- Lets the trailing arm of a sprung drive wheel swing 5° each way on a fixed axle.
- Datum: the arm's inner face, on the pivot axis; distances are outboard.
- Arm: aluminium, 32 mm thick, with a 56 mm bore and four 6.6 mm holes on a 70 mm circle. M6 × 45 screws enter from its outer face.
- Axle: a 25 mm journal that starts at −14 mm. It takes two 6005 ball bearings (25 × 47 × 12 mm, static rating 6.55 kN each). Their inner rings are clamped endwise over a spacer.
- Room: a fixed collar ends at −18 mm. The wheel begins at 53 mm, and its tread passes 30 mm from the pivot axis.
- Worst load, with the suspension bottomed: the wheel pushes up with 1.9 kN at 78 mm, and a stop pushes the arm up with 2.5 kN at 16 mm.
- Dusty indoor floors; 400 a year.

The wheel hangs well outside the arm, so the distance between the bearings decides their load. Inside the 32 mm arm their centres would be only 20 mm apart, and the outer one would take (1.9 × 72 + 2.5 × 10)/20 = 8.1 kN, above its rating. This hub is 64 mm long and reaches past both faces of the arm. The centres are 52 mm apart and the outer bearing takes 4.3 kN.

It is turned from 6061 bar. An 84 × 14 mm flange lies against the arm's inner face and holds the four M6 threads. A 55.96 mm spigot fits the arm's bore.

Each bearing seat is 46.98 mm, a light press, and 12 mm deep. Behind it a 42 mm relief keeps the shoulder on the outer ring alone. The 32 mm bore between the seats clears the spacer. Lead-in chamfers start the bearings straight.

The part in FreeCAD (millimetres):

```python
"""Pivot hub. Spreads the two bearings wider than the arm, for the wheel's overhang; z = 0 is the flange's inner face."""

from math import cos, radians, sin
import FreeCAD as App
import Part
from FreeCAD import Vector

PIVOT_BEARING, PIVOT_RING, PIVOT_SPACER = (25, 47, 12), 32, (25.1, 31, 40)  # 6005-2RS
PIVOT_SEAT, PIVOT_RELIEF = PIVOT_BEARING[1] - 0.02, (42, 2)
PIVOT_HUB_D, PIVOT_HUB_PLAY, PIVOT_FLANGE, PIVOT_PCD = 56, 0.04, (84, 14), 70
PIVOT_LENGTH = PIVOT_SPACER[2] + 2 * PIVOT_BEARING[2]
LEAD_IN = 0.5


def circle(pcd, count, start):
    angles = [radians(start + 360 * k / count) for k in range(count)]
    return [(pcd / 2 * cos(a), pcd / 2 * sin(a)) for a in angles]


PIVOT_BOLTS = circle(PIVOT_PCD, 4, 45)


def half_section(*points):
    """The (radius, z) outline of a round piece."""
    corners = [Vector(r, 0, z) for r, z in points]
    return Part.Face(Part.makePolygon(corners + corners[:1]))


seat, relief, bore, spigot, flange = PIVOT_SEAT / 2, PIVOT_RELIEF[0] / 2, PIVOT_RING / 2, (PIVOT_HUB_D - PIVOT_HUB_PLAY) / 2, PIVOT_FLANGE[0] / 2
width = PIVOT_BEARING[2]
pocket = [(bore, width + PIVOT_RELIEF[1]), (relief, width + PIVOT_RELIEF[1]), (relief, width), (seat, width), (seat, LEAD_IN), (seat + LEAD_IN, 0)]
section = half_section(*pocket, (flange, 0), (flange, PIVOT_FLANGE[1]), (spigot, PIVOT_FLANGE[1]), (spigot, PIVOT_LENGTH - 1), (spigot - 1, PIVOT_LENGTH),
                       *[(r, PIVOT_LENGTH - z) for r, z in reversed(pocket)])
hub = section.revolve(Vector(0, 0, 0), Vector(0, 0, 1), 360)
for x, y in PIVOT_BOLTS:
    hub = hub.cut(Part.makeCylinder(6 / 2, PIVOT_FLANGE[1] + 2, Vector(x, y, -1)))

result = hub
Part.show(result)
```
